Two ultrasonic transducers look ahead from a housing on the bow of a pool robot. This part holds the pair and closes the housing's mouth.

Datum: the midpoint between the transducers, on the housing's front plane.

- Transducers sit 18 mm apart, side by side, in soft boots 16.4 mm across and 11 mm long. Their faces stand 1 mm ahead of the datum plane.
- Their board, 33 × 18.5 × 1.2 mm with 5 mm corners, lies directly behind the boots. Board and joints must be sealed with resin.
- The mouth is an ASA tunnel, 38.7 mm wide at the datum. Its sides lean in 4° going up, its roof is 11.7 mm above with 8.2 mm corners, and a ledge lies 12.1 mm below. The ledge is the hull's top; tunnel and holder lift off it with the deck.
- Splashes, brief immersion, chlorine and sun.
- 40,000 a year.

The resin needs a cup, and the tunnel needs a plug; one moulding can be both. ASA stands the sun and bonds to the ASA tunnel.

The outside follows the tunnel's sides and roof with 0.2 mm of room for adhesive. It clears the ledge by 0.3 mm, and no adhesive belongs there. Its first 3 mm have no draft, so the visible joint is even; behind that it tapers for release.

The front wall is 2.8 mm thick. Its two holes are 16 mm across, 0.4 mm under the boots, so the soft boots grip and keep the resin from running out. A 2 mm bridge remains between the holes. A raised rim 1 mm high surrounds both and brings the front level with the transducer faces.

Behind, the cup reaches 22 mm back from the datum plane, with walls that thin from 1.8 mm at the front to 1.4 mm at the open end. That takes boots and board and leaves about 11 mm for resin over the board's back. The cup is open to the rear, so a plain core forms it.

CAD program (CadQuery, mm):

```python
"""Sensor holder. Plugs the housing, here called blister; the housing's front plane is z = 0, z looks ahead and y up."""

from math import cos, radians, tan
import cadquery as cq

WALL = 2.8
LEAST_DRAFT = 0.6
SLIP = 0.2
SIDES = (-1, 1)
BOW_SEAM = 127
BLISTER_W = 46
BLISTER_TOP = 153.5
BLISTER_R = 11
BLISTER_LEAN = 4
EYE_PITCH = 18
EYE_Z = 139
HOLDER_L = 22
BOOT_D = 16.4


def holder_section(inset):
    """The blister's section about the eyes' axis, moved inward by inset."""
    lean = radians(BLISTER_LEAN)
    half = lambda y: BLISTER_W / 2 - (y + EYE_Z - BOW_SEAM) * tan(lean) - inset / cos(lean)
    foot = BOW_SEAM - WALL - EYE_Z + inset
    top = BLISTER_TOP - EYE_Z - inset
    points = [(-half(foot), foot), (half(foot), foot), (half(top), top), (-half(top), top)]
    return cq.Sketch().polygon([*points, points[0]]).vertices(">Y").fillet(BLISTER_R - inset)


eyes, inset = [(s * EYE_PITCH / 2, 0) for s in SIDES], WALL + SLIP

plug = cq.Workplane("XY").placeSketch(holder_section(inset)).extrude(-3)
skirt = (
    cq.Workplane("XY", origin=(0, 0, -3))
    .placeSketch(holder_section(inset))
    .extrude(-(HOLDER_L - 3), taper=LEAST_DRAFT)
)
holder_room = (
    cq.Workplane("XY", origin=(0, 0, -HOLDER_L))
    .placeSketch(holder_section(inset + 1.6))
    .extrude(HOLDER_L - WALL, taper=LEAST_DRAFT)
)
# raised bezel
bezel = cq.Workplane("XY").slot2D(EYE_PITCH + BOOT_D + 3, BOOT_D + 3.4).extrude(1, taper=15)
eye_holes = (
    cq.Workplane("XY", origin=(0, 0, -WALL - 1))
    .pushPoints(eyes)
    .circle(BOOT_D / 2 - SLIP)
    .extrude(WALL + 3)
)

result = plug.union(skirt).cut(holder_room).union(bezel).cut(eye_holes)
```
